- Keeps two stacked battery packs in place on a plywood tray in an aircraft's nose.
- Datum: the tray's top, and the steering strut's axis behind the packs; x forward, y left.
- Lower pack: 92 x 68 x 38 mm, 500 g. Upper pack: 74 x 68 x 19 mm, 200 g. Both start at x = 13.5. A 3 mm foam pad, 36 x 32 mm, lies under each; the upper one is glued to both packs.
- A steering lever turns behind them and reaches x = 9.
- The tray is 68 mm wide and ends at x = 107.
- A strap 20 mm wide, centred at x = 50.5, pulls the packs down.
- Leads leave the rear ends 30 to 51 mm up, 10 to 25 mm right of centre.
- Load: 4 g lengthwise, 27 N. 30 a year.

The strap holds the packs down, so the cradle has to stop them lengthwise and keep them off the steering lever. Thin walls, gussets and a rim in one piece suit sintered nylon, with no tool.

The rear wall is 1.6 mm thick and stands 2.7 mm clear of the lever. It is 56 mm high, so it reaches the upper pack too. Two side gussets brace it and end 1 mm short of the strap. A notch from 25 mm upward lets the leads out.

In front, a stop 44 mm wide, 2 mm thick and 18 mm high is enough, as the upper pack is glued to the lower. With all 27 N at its top it sees about 14 MPa.

Along the floor runs a rim 2.6 mm high, 0.4 less than the pad. The strap squeezes the foam until the pack sits on this rim, and then it can't work loose.

The model, in OpenSCAD:

```openscad
// Battery cradle. Bonded on the tray, it stops the packs lengthwise, and stands between them and the tiller.
// Drawn in the aircraft's coordinates: the tray's top is z = 362, and the steering strut's axis x = 950, y = 0.

$fn = 96;
eps = 0.01;

TRAY = 362;
TRAY_HALF = 34;
STRUT_X = 950;
TILLER_D = 18;
PAD = 3;
BATTERY = [92, 2 * TRAY_HALF, 38];
IGNITION_BATTERY = [74, 2 * TRAY_HALF, 19];  // the ignition's pack lies on the other
STRAP = [20, 1.2];
BATTERY_END = STRUT_X + TILLER_D / 2 + 4.5;
CRADLE_WALL = 1.6;
CRADLE_STOP = 2;
CRADLE_PLAY = 0.2;
CRADLE_TOPS = [418, 380];  // its rear and front wall
CRADLE_SLOT = [-30, -6, 387];  // the slot for the leads
BATTERY_X = BATTERY_END + IGNITION_BATTERY[0] / 2;

rear = BATTERY_END - CRADLE_PLAY;
front = BATTERY_END + BATTERY[0] + CRADLE_PLAY;
inside = TRAY_HALF + CRADLE_PLAY;
outside = inside + CRADLE_WALL;
strap = BATTERY_X - STRAP[0] / 2 - 1;
left = CRADLE_SLOT[0];
right = CRADLE_SLOT[1];
sill = CRADLE_SLOT[2];

module block(x0, x1, y0, y1, z0, z1) {
    translate([x0, y0, z0])
        cube([x1 - x0, y1 - y0, z1 - z0]);
}

module oblong(x0, x1, y0, y1, radius = 0) {
    offset(r = radius)
        translate([x0 + radius, y0 + radius])
            square([x1 - x0 - 2 * radius, y1 - y0 - 2 * radius]);
}

module walls() {
    difference() {
        translate([0, outside, 0])
            rotate([90, 0, 0])
                linear_extrude(2 * outside)
                    polygon([
                        [rear - CRADLE_WALL, TRAY],
                        [strap, TRAY],
                        [strap, TRAY + 2 * PAD],
                        [rear, CRADLE_TOPS[0]],
                        [rear - CRADLE_WALL, CRADLE_TOPS[0]]
                    ]);
        block(rear, front, -inside, inside, TRAY - 1, 500);
        block(rear - 5, rear + eps, left, right, sill, 500);
    }
}

module rim() {
    translate([0, 0, TRAY])
        linear_extrude(PAD - 0.4)  // the strap draws the pack through its pad's give onto this rim
            difference() {
                union() {
                    oblong(rear - eps, front, 0.2 - TRAY_HALF, TRAY_HALF - 0.2);
                    // runs into the side walls and the front stop
                    oblong(rear - eps, strap, -inside - eps, inside + eps);
                    oblong(front - 1, front + eps, -22, 22);
                }
                oblong(rear + 6, front - 6, 4 - TRAY_HALF, TRAY_HALF - 4, 6);
            }
}

union() {
    walls();
    rim();
    block(front, front + CRADLE_STOP, -22, 22, TRAY, CRADLE_TOPS[1]);
}
```
